- Keeps a 9.5 kg battery pack from sliding aft on its tray, and guides it as it is lowered in from above through a hatch, half blind.
- Datum: the pack's after end face, at the height of the tray's floor.
- Two M4 threads in the floor, 21.5 mm aft of that face and 11 mm to each side of the centreline.
- The pack's underside is 4.5 mm above the floor, and it is 160 mm high. Packs vary by about 1.5 mm in length; 0.5 mm of play is wanted.
- Worst load: the boat stood on its stern, the pack's whole weight, 93 N, on the stop.
- Damp air. 120 a year.

An angle with a bent-back lip meets all of this in one strip. I cut it by laser from 3.04 mm 5052 aluminium, 44 mm wide, and fold it twice.

The upright is 45 mm high. Above it the lip runs on for 16 mm, leaning 30° away from the pack, so that a pack lowered up to 8 mm too far aft slides into place.

The foot points aft, away from the pack, where its screws can be reached from above. Its two holes are slots 8.5 x 4.5 mm, which give 2 mm of travel each way. That covers the spread in pack length and sets the 0.5 mm of play.

If the 93 N all bears at the top of the upright, the foot sees 93 x 45 = 4,190 N mm. Across the slots 35 mm of width is left, so the stress is 78 MPa, against a yield of about 190.

CAD program (build123d, mm):

```python
"""Battery stop. Its flared top leads the battery in, and its slots let it be set to the pack.

x runs aft from the upright's face, which stands 0.5 mm aft of the pack's end face; z = 0 is the tray's floor.
"""

import math
from build123d import *

SHEET_T = 3.04
SHEET_R = 4
STOP_WIDE, STOP_HIGH, STOP_FOOT, STOP_FLARE, STOP_SLOT, STOP_HOLES = 44, 45, 32, (16, 30), 8.5, [(21, -11), (21, 11)]  # the flare's length and angle


def cos(degrees):
    return math.cos(math.radians(degrees))


def polar(r, degrees):
    return r * cos(degrees), r * cos(degrees - 90)


def mitre(line, t, closed=False):
    """The polyline moved t to its right."""
    points = [line[-1], *line, line[0]] if closed else [line[0], *line, line[-1]]
    moved = []
    for near in zip(points, points[1:], points[2:]):
        ways = [(Vector(b[:2]) - Vector(a[:2])).normalized() for a, b in zip(near, near[1:]) if a != b]
        first, last = Vector(ways[0].Y, -ways[0].X), Vector(ways[-1].Y, -ways[-1].X)
        shift = (first + last) * (t / (1 + first.dot(last)))
        moved.append((near[1][0] + shift.X, near[1][1] + shift.Y))
    return moved


def shape(corners, plane=Plane.XY):
    """A sketch of corners (u, v) or (u, v, radius)."""
    turn = sum(a[0] * b[1] - a[1] * b[0] for a, b in zip(corners, [*corners[1:], corners[0]]))
    with BuildSketch(plane) as sketch:
        Polygon(*[c[:2] for c in (corners if turn > 0 else corners[::-1])], align=None)
        for u, v, r in (c for c in corners if len(c) > 2 and c[2]):
            fillet(sketch.vertices().sort_by_distance((u, v, 0))[0], r)
    return sketch.sketch


def bent(line, t, r, plane):
    """The section of a sheet of thickness t whose right face follows the line, with inside radius r."""
    turns = [0, *((b[0] - a[0]) * (c[1] - b[1]) - (b[1] - a[1]) * (c[0] - b[0]) for a, b, c in zip(line, line[1:], line[2:])), 0]
    right = [(*p, k and r + t * (k > 0)) for p, k in zip(line, turns)]
    left = [(*p, k and r + t * (k < 0)) for p, k in zip(mitre(line, -t), turns)]
    return shape(right + left[::-1], plane)


up, back = polar(*STOP_FLARE)
with BuildPart() as stop:
    extrude(bent([(back, STOP_HIGH + up), (0, STOP_HIGH), (0, 0), (STOP_FOOT, 0)], SHEET_T, SHEET_R, Plane.XZ), STOP_WIDE / 2, both=True)
    with BuildSketch(), Locations(*STOP_HOLES):
        SlotOverall(STOP_SLOT, 4.5)
    extrude(amount=SHEET_T, mode=Mode.SUBTRACT)

result = stop.part
```
